Under the turning part of a hung robot, a cable duct ends in an open mouth. A closed chamber is needed there to send five cables on their ways. Positions are x behind the turning axis and y to either side.

- The mouth spans x 106 to 154 and y ±49 mm. The flat seat round it starts at x 94.5 mm, and has M5 threads 10 mm deep at x 102 and 132, y ±57 mm.
- Two trunks, 11 and 9 mm thick, leave downward by one M32 x 1.5 conduit fitting.
- A 6 mm lead leaves downward by an M12 x 1.5 fitting.
- A 9 mm and a 6 mm lead leave toward +y by M16 x 1.5 and M12 x 1.5 fittings, 22 and 17.3 mm across their hexagons' corners.
- Water that condenses inside must get out.
- The conduits may be pulled with 200 N.
- Yearly need: 400.

Four threaded outlets in two directions call for solid walls, so the cap is milled from a block of 6061-T6. At 400 a year that needs no pattern.

The two side outlets set the height. Their hexagons need about 20 mm between centres, and they get 22. With an 8 mm floor below and metal above the M16 thread, the cap becomes 53 mm high.

The side walls are 14 mm thick. They give the side fittings their full thread, and the four M5 screws pass up through them outside the room. The end walls carry no threads and are 6 to 7 mm.

The floor holds the M32 thread at x 138, y −15 mm, and the M12 thread at x 128, y 36 mm, which leaves room for both fittings. A 5 mm hole in the floor drains the room. All inside corners have a radius of 9 mm, so one end mill can clear the 45 mm deep pocket.

The model, in CadQuery:

```python
"""Duct cap."""

import cadquery as cq

SCREW_CLEAR = 5.5
ARM_THREAD, POWER_THREAD, SIGNAL_THREAD = 32, 16, 12
DRAIN_D = 5

GROMMET_WALL = 8
SIDE_WALL = 14
CAP_HIGH = 53
CAP_SCREWS = [(102, -57), (102, 57), (132, -57), (132, 57)]
CONDUIT_AT = (138, -15)
CAP_HALF, ENCODER_OUTLET = 64, (128, 36)
CAP_OUTLETS = [(38, POWER_THREAD), (16, SIGNAL_THREAD)]
CAP_OUTLINE = [(95, CAP_HALF), (140, CAP_HALF), (165, 25), (165, -25), (140, -CAP_HALF), (95, -CAP_HALF)]
ROOM_OUTLINE = [(101, 50), (141, 50), (158, 23), (158, -23), (141, -50), (101, -50)]

piece = (
    cq.Workplane("XY")
    .polyline(CAP_OUTLINE).close()
    .extrude(CAP_HIGH)
    .edges("|Z and (not <X)").fillet(3)
    .edges("|Z and <X").fillet(8)
)

# room
room = (
    cq.Workplane("XY", origin=(0, 0, GROMMET_WALL))
    .polyline(ROOM_OUTLINE).close()
    .extrude(CAP_HIGH - GROMMET_WALL + 1)
    .edges("|Z").fillet(9)
)
piece = piece.cut(room)

# screws
screws = (
    cq.Workplane("XY", origin=(0, 0, -1))
    .pushPoints(CAP_SCREWS)
    .circle(SCREW_CLEAR / 2)
    .extrude(CAP_HIGH + 2)
)
piece = piece.cut(screws)

# drain, arm's conduit and J1 encoder outlet
for at, d in [((112, -32), DRAIN_D), (CONDUIT_AT, ARM_THREAD), (ENCODER_OUTLET, SIGNAL_THREAD)]:
    hole = cq.Workplane("XY", origin=(0, 0, -1)).center(*at).circle(d / 2).extrude(GROMMET_WALL + 2)
    piece = piece.cut(hole)

# J2 outlets
for z, d in CAP_OUTLETS:
    outlet = cq.Workplane("XZ", origin=(117, CAP_HALF + 1, z)).circle(d / 2).extrude(SIDE_WALL + 3)
    piece = piece.cut(outlet)

result = piece
```
